- Screens one corner of the bay that holds a quadcopter's 9 W video transmitter. It must keep out grass and fingers, yet let air through.
- Stands upright between two level plates, 17 mm apart and each 3 mm thick.
- Each plate has one slot for it, directly above the other: 2.1 mm wide, 10.1 mm long over its round ends, 8 mm between their centres. The upper plate's slot is chamfered 0.8 mm at 45° on its underside; the lower plate's slot is plain.
- Must cover at least 20 mm of length, centred on the slots.
- Carries no load but knocks. The upper plate is lowered onto it last and must close fully.
- 1,500 aircraft a year with four corners each: 6,000 pieces.

Both plates already have slots, so the panel needs no screws: a tab at the top and bottom holds it once the upper plate is down. It is routed from 2 mm phenolic laminate, which leaves 0.1 mm of play in the slots if the sheet is exactly 2 mm thick. Ordinary sheet can be about 0.2 mm over and then won't enter, so it is ordered at 2.05 mm at most and measured on arrival.

The tabs are 6 mm wide and 2.65 mm long, so they stay below the outer faces of the 3 mm plates. The body is 16.7 mm high in the 17 mm gap, which lets the plates close fully without bearing on the panel. The 0.8 mm fillets widen each tab to 7.6 mm at the body, which fits the 8 mm straight part of the slot. Tabs of 8 mm would be 9.6 mm wide there and catch on the round ends of the lower slot. If the panel lay against one side of that slot, they could hold it up 0.8 mm, which is 0.5 mm more than the gap allows. If the panel with its 6 mm tabs stands off centre, a fillet slides it back as the upper plate comes down.

Five slanted slots, 12 x 1.6 mm, open about 93 mm². A finger can't pass 1.6 mm, and most grass is stopped. At a 3.3 mm pitch and 64° the ribs between them are 1.4 mm wide, enough for a piece that carries nothing. The body is 23 mm long, which leaves a closed edge round the slots and still covers the 20 mm when the panel has shifted by the 1 mm or so that its tabs allow.

The part in OpenSCAD (millimetres):

```openscad
// Vent panel. Slatted side of the video bay; its tabs stand in slots of the plates above and below.
//
// Drawn lying flat: y is up when fitted, with y = 0 midway between the plates, and z runs through the thickness.

$fn = 96;
eps = 0.01;

BAY_GAP = 17;
TAB_PLAY = 0.3;
WINDOW_R = 0.8;
CORNER_R = 0.5;
PANEL_L = 23;
PANEL_T = 2;
PANEL_TAB = [6, 2.5];  // 7.6 wide with its fillets, to fit the 8 mm straight part of the plates' slots
PANEL_SLATS = 5;
SLAT_PITCH = 3.3;
SLAT_W = 1.6;
SLAT_L = 12;
SLAT_ANGLE = 64;

high = (BAY_GAP - TAB_PLAY) / 2;
tip = BAY_GAP / 2 + PANEL_TAB[1];

module outline() {
    // round the outer corners, then the inner ones beside the tabs
    offset(r = -WINDOW_R) offset(delta = WINDOW_R)
        offset(r = CORNER_R) offset(delta = -CORNER_R)
            union() {
                square([PANEL_L, 2 * high], center = true);
                square([PANEL_TAB[0], 2 * tip], center = true);
            }
}

module slot(length, width) {
    hull()
        for (side = [-1, 1])
            translate([side * (length - width) / 2, 0])
                circle(d = width);
}

module panel() {
    difference() {
        linear_extrude(PANEL_T)
            outline();
        translate([0, 0, -eps])
            linear_extrude(PANEL_T + 2 * eps)
                for (k = [0 : PANEL_SLATS - 1])
                    translate([(k - (PANEL_SLATS - 1) / 2) * SLAT_PITCH, 0])
                        rotate(SLAT_ANGLE)
                            slot(SLAT_L, SLAT_W);
    }
}

panel();
```
